Where the input shaft leaves a gear reducer, a cap must hold the shaft seal and keep the bearing in place. Distances are in mm, outward from the housing's face and from the shaft's axis.

- Shaft: 25.4 diameter, 1750 rpm. Its key begins 41 out.
- Seal: 25.4 × 34.93 × 6.35, a press fit, concentric with the shaft.
- Bearing: a loose ring, 50.27 outside and 43 inside, lies on the bearing cup in the housing's bore and ends 1.3 out. The cap bears on it.
- Thrust: allow 1.5 kN outward, from the gear teeth and the tapered bearings.
- Housing: the cap lies on a 0.3 shim. Four 5/16-18 screws with 16.4 flanges stand on a 46 square.
- The next shaft's cap begins 47.5 from the axis.
- Oil inside at up to 95 °C without pressure; dust outside.
- A seal change must not alter the bearing setting.
- 1,000 a year.

The cap is pressed from a round blank of 3 mm DC01, a mild steel soft enough to draw the collar.

The ring pushes at about 23 mm from the axis and the screws hold at 32.5 mm, so thrust bends the plate between them. Four edges of the blank are folded up into lips, up to 10 mm high, to stiffen it. At 72 mm across the lips, the screw flanges just clear the inside bends.

The collar stands 11 mm high. The bend at its root takes 3 mm, the seal 6.35 mm and the turned-in edge 1.5 mm. The seal is pressed in from inside until it meets that edge, which reaches in 1 mm.

A recess 1 mm deep and 50.32 mm wide fits over the ring with 0.05 mm play. It centres the cap each time it goes back on, and the same shim and ring restore the bearing setting. Recess and seal seat are bored in one clamping, which keeps them concentric.

The part in CadQuery (millimetres):

```python
"""Input seal cap. z points outward from its seat on the shim, 0.3 out from the housing's face."""

import math
import cadquery as cq

SCREW_CLEAR = 8.4
BEARING_OD = 50.292
SEAL_OD, SEAL_COLLAR = 34.93, 11  # with the height of its cap's collar
SQUARE, WIDTH, CORNER, LIP = 46, 72, 43.5, 10
CAP_T, CAP_BEND, COLLAR_STOCK = 3, 1.5, 0.25
STOP_W, STOP_T = 1, 1.5  # the collar's turned-in edge, which the seal is pressed against
BORE_PLAY = 0.03
RING_RECESS = 1


def cap_form():
    """A tray with a seal's collar."""
    bend = CAP_BEND + CAP_T
    bore_r = SEAL_OD / 2 - COLLAR_STOCK
    tray = (
        cq.Workplane("XY")
        .box(WIDTH, WIDTH, 2 * LIP, centered=(True, True, False))
        .edges("|Z or <Z")
        .fillet(bend)
        .faces(">Z")
        .shell(-CAP_T)
    )
    collar = cq.Workplane("XY").circle(bore_r + CAP_T).extrude(SEAL_COLLAR).faces(">Z").edges().fillet(bend)
    bore = cq.Workplane("XY").circle(bore_r).extrude(SEAL_COLLAR - CAP_T)
    return (
        tray.union(collar)
        .edges(cq.selectors.NearestToPointSelector((0, 0, CAP_T)))
        .fillet(CAP_BEND)
        .cut(bore)
        .edges(cq.selectors.NearestToPointSelector((0, 0, 0)))
        .fillet(bend)
    )


def cap_outline():
    return (
        cq.Workplane("XY")
        .circle(CORNER)
        .rarray(SQUARE, SQUARE, 2, 2)
        .circle(SCREW_CLEAR / 2)
        .extrude(2 * LIP)
    )


end, low = math.sqrt(CORNER**2 - (WIDTH / 2) ** 2), CAP_T + CAP_BEND
cap = cap_form().intersect(cap_outline())

# each lip is a segment of the round blank
above_lip = (
    cq.Workplane("XZ", origin=(0, low - WIDTH / 2, 0))
    .moveTo(-end, low)
    .threePointArc((0, LIP), (end, low))
    .lineTo(CORNER, low)
    .lineTo(CORNER, 30)
    .lineTo(-CORNER, 30)
    .lineTo(-CORNER, low)
    .close()
    .extrude(2 * low)
)
for turn in range(0, 360, 90):
    cap = cap.cut(above_lip.rotate((0, 0, 0), (0, 0, 1), turn))

result = (
    cap.cut(cq.Workplane("XY").circle(SEAL_OD / 2 - STOP_W).extrude(2 * SEAL_COLLAR))
    .cut(cq.Workplane("XY").circle(SEAL_OD / 2).extrude(SEAL_COLLAR - STOP_T))
    .cut(cq.Workplane("XY").circle((BEARING_OD + BORE_PLAY) / 2).extrude(RING_RECESS))
)
```
